This lid closes the box in which five slides pull the tendons of a hand-worked display hand. Datum: parting face y = 0, y outward; forearm axis x = 0; wrist z = 0.

- Box edge to match: neck 18 wide from z −135.5; 112.5 wide from z −184 to −240; spade grip 160 wide down to −332, posts 10.5, bar 18.
- Bosses 5.6 across, tops y 3.5, for 2.9 × 9.5 screws: (−14.3, −203), (34.9, −203), (−36.9, −241), (34.9, −241), (±64.5, −323), (−12.5, −183), (10.5, −183).
- Slides at x −47.2, −26.6, −2, 22.6, 47.2, tops y −0.15, below z −192; springs 7.5 across, axis y 1.65. Each spring bears on a tab of its slide, 7.5 wide, up to y 5.85, at z −200 to −202.5; it travels up to 32 down. Keep the slides down.
- Sleeves 3 across, axis y −3, seated z −190.5 to −186. They fan out from the neck: the outer two pass x ±26 at z −165 and ±36 at z −172.
- Reach tendon ends at z −196.8 and a 2.2 screw at (28.5, −178).
- M8 socket at (0, −172).
- Column floor at z −138.5 retains the neck.
- Stand slot: y up to 8.15; crush ribs at y 7.96 pinch the grip's posts at x ±73.75.
- 20,000 a year.

Everything the lid must do faces the box, so I make it as one ABS moulding that opens in a straight pull, with 2 mm walls and 8 mm depth. Two ribs over each slide end at y 0 and leave it 0.15 mm of play. They stand about 0.4 mm clear of the spring on either side, so they also house it. The slide's tab passes between them, 0.15 mm under the roof at y 6. A third, 1.2 mm rib comes down to y −1.5, the top of the sleeve, and keeps it in its seat.

The screws sit in sunk sleeves at y 5.3. Of their 9.5 mm, 1.8 mm is lost above the boss and 7.7 mm is left for thread. Each sleeve's end is recessed over its boss, which locates the lid.

Five 8 mm windows give access to the tendons' ends, and a 4.6 mm hole lets the small screw and its driver through. The socket's hole is 8.2 mm. Ears 24 mm wide on the neck catch above the column's floor.

The model, in build123d:

```python
"""Box lid."""

import functools
from build123d import *

WALL, DRAFT = 2, 1
PLAY = 0.2
SCREWS = {2.2: (1.75, 4.4, 2.4, 4.2, 1.8), 2.9: (2.3, 5.6, 3.1, 5.5, 2.4)}  # thread-forming screws: pilot, boss, clearance hole, head across and high
SLEEVE_D = 3
STOP_L = 4
COLUMN_END = -142
BAND_POSTS = [(-17.5, -89), (28.5, -178)]
BOX_HALF = 8  # depth of each half
SLIDES = {"thumb": -47.2, "index": -26.6, "middle": -2, "ring": 22.6, "little": 47.2}
SLIDE_TOP = -192
SLIDE_HEAD_H = 10.5
STOP_WALL = 1.8
KNOT_L = 2
STOP_WINDOW = 8
SPRING_D = 7.5
SPRING_FITTED = 42
SPRING_POST_T = 2.5
BOX_NECK_W, BOX_NECK_TOP, BOX_EAR_W, BOX_W, GRIP_W, GRIP_POST, GRIP_BAR = 18, -135.5, 24, 112.5, 160, 10.5, 18
SPRING_SEAT = SLIDE_TOP - SLIDE_HEAD_H - SPRING_FITTED
BOX_FLOOR = SPRING_SEAT - SPRING_POST_T
BOX_FAN, SHOULDER_Z, GRIP_END = (-153, -174), -240, -332
BOX_SCREWS = [(-14.3, -203), (34.9, -203), (-36.9, -241), (34.9, -241), (-64.5, -323), (64.5, -323), (-12.5, -183), (10.5, -183)]
BOX_BOSS_TOP, BOX_SEAT_Y = 3.5, 5.3
BOX_TENDON_Y = -3
TRACK_T = 1.5
SLEEVE_SEAT_L = 4.5
OUTLET_Z = -172
OUTLET_D = 8


def outline(corners):
    """A flat face through corners (u, v, radius)."""
    with BuildSketch() as face:
        Polygon(*[c[:2] for c in corners], align=None)
        for u, v, radius in corners:
            if radius:
                fillet(face.vertices().sort_by_distance((u, v, 0))[0], radius)
    return face.sketch if face.face().normal_at().Z > 0 else Sketch([-face.face()])


def both_sides(corners):
    return [*corners, *[(-c[0], *c[1:]) for c in reversed(corners)]]


def level(y):
    """The plane at this y, with x and z as its axes; an extrusion from it runs toward -y."""
    return Plane.XZ.offset(-y)


def prism(sketch, y0, y1, taper=0.0):
    """A sketch in x and z, drawn out from y0 to y1, narrowing by the taper."""
    with BuildPart() as body:
        with BuildSketch(level(y0)):
            add(sketch)
        extrude(amount=y0 - y1, taper=taper)
    return body.part


def posts(places, d, y0, y1, taper=0.0):
    """Round posts, d across at y0."""
    with BuildSketch() as ends:
        with Locations(*places):
            Circle(d / 2)
    return prism(ends.sketch, y0, y1, taper)


def slab(x0, x1, z0, z1, y0, y1, taper=0.0):
    with BuildSketch() as end:
        with Locations(((x0 + x1) / 2, (z0 + z1) / 2)):
            Rectangle(abs(x1 - x0), abs(z1 - z0))
    return prism(end.sketch, y0, y1, taper)


def screw_sleeves(places, size, foot, root):
    """The lid's sleeves, in which the screws' heads lie."""
    return posts(places, SCREWS[size][3] + 2.8, foot, root, -0.7)


def counterbores(places, size, seat):
    return posts(places, SCREWS[size][3] + 0.4, seat, seat + 30, -0.7)


def screw_ways(places, size, boss_top, seat):
    """Through a sleeve: a recess that locates the boss, the clearance hole and the counterbore."""
    with BuildPart() as ways:
        add(posts(places, SCREWS[size][1] + 0.2, boss_top, boss_top - 1.5, -3))
        add(posts(places, SCREWS[size][2], boss_top, seat))
        add(counterbores(places, size, seat))
    return ways.part


BOX_ROOM = BOX_HALF - WALL


def box_plan(inset):
    """A neck, a fan, the box, and under it a spade grip."""
    neck, shoulder, grip = BOX_NECK_W / 2, BOX_W / 2, GRIP_W / 2
    edge = [(neck, BOX_NECK_TOP + 3 * inset, 0), (neck, COLUMN_END - 5, 3), (neck + 12, BOX_FAN[0], 20), (shoulder, BOX_FAN[1], 18), (shoulder, SHOULDER_Z, 0), (grip, SHOULDER_Z, 6), (grip, GRIP_END, 14)]
    with BuildSketch() as plan:
        add(outline(both_sides(edge)))
        add(outline(both_sides([(grip - GRIP_POST, BOX_FLOOR - WALL, 4), (grip - GRIP_POST, GRIP_END + GRIP_BAR, 6)])), mode=Mode.SUBTRACT)
        if inset:
            offset(amount=-inset)
    return plan.sketch


@functools.cache
def box_body(side, inset=0.0):
    """The outside of the box (side -1) or its lid (1); with an inset, the room within."""
    with BuildPart() as body:
        add(prism(box_plan(inset), -side * inset / 4, side * (BOX_HALF - inset), DRAFT))
        rim = body.faces().sort_by(Axis.Y)[0 if side < 0 else -1].edges()
        chamfer([edge for edge in rim if edge.center().Z < BOX_NECK_TOP - 0.5], 1.2 - inset * 0.4)
    return body.part


def box_ears(side):
    return [slab(way * (BOX_NECK_W / 2 - 1), way * BOX_EAR_W / 2, BOX_NECK_TOP - 0.3, BOX_NECK_TOP - 2.8, 0, side * 5, DRAFT) for way in (-1, 1)]


near, far, sleeve = SPRING_D / 2 + 0.4, SPRING_D / 2 + 1.7, BOX_TENDON_Y + SLEEVE_D / 2
with BuildPart() as lid:
    add(box_body(1))
    add(box_ears(1))
    add(box_body(1, WALL), mode=Mode.SUBTRACT)
    for x in SLIDES.values():  # two ribs hold each slide down and house its spring; a third keeps the sleeve in its seat
        add([slab(x + way * near, x + way * far, SLIDE_TOP - 0.5, SHOULDER_Z + 5, 0, BOX_ROOM + 0.5, -0.6) for way in (-1, 1)])
        add(slab(x - 0.6, x + 0.6, SLIDE_TOP + 0.5, SLIDE_TOP + TRACK_T + SLEEVE_SEAT_L, sleeve, BOX_ROOM + 0.5, -0.6))
    add([slab(way * 9, way * reach, z - 0.6, z + 0.6, sleeve + PLAY, BOX_ROOM + 0.5, -0.6) for z, reach in ((-165, 31), (-172, 41)) for way in (-1, 1)])  # over the sleeves
    add(screw_sleeves(BOX_SCREWS, 2.9, BOX_BOSS_TOP - 1.2, BOX_ROOM + 0.5))
    add(screw_ways(BOX_SCREWS, 2.9, BOX_BOSS_TOP, BOX_SEAT_Y), mode=Mode.SUBTRACT)
    add(posts([(x, SLIDE_TOP - STOP_WALL - (STOP_L + KNOT_L) / 2) for x in SLIDES.values()], STOP_WINDOW, BOX_HALF, BOX_ROOM, -DRAFT), mode=Mode.SUBTRACT)
    add(posts([(0, OUTLET_Z)], OUTLET_D + PLAY, BOX_ROOM, BOX_HALF), mode=Mode.SUBTRACT)
    add(counterbores(BAND_POSTS[1:], 2.2, BOX_ROOM), mode=Mode.SUBTRACT)  # the way of the 2.2 screw and its driver

result = lid.part
```
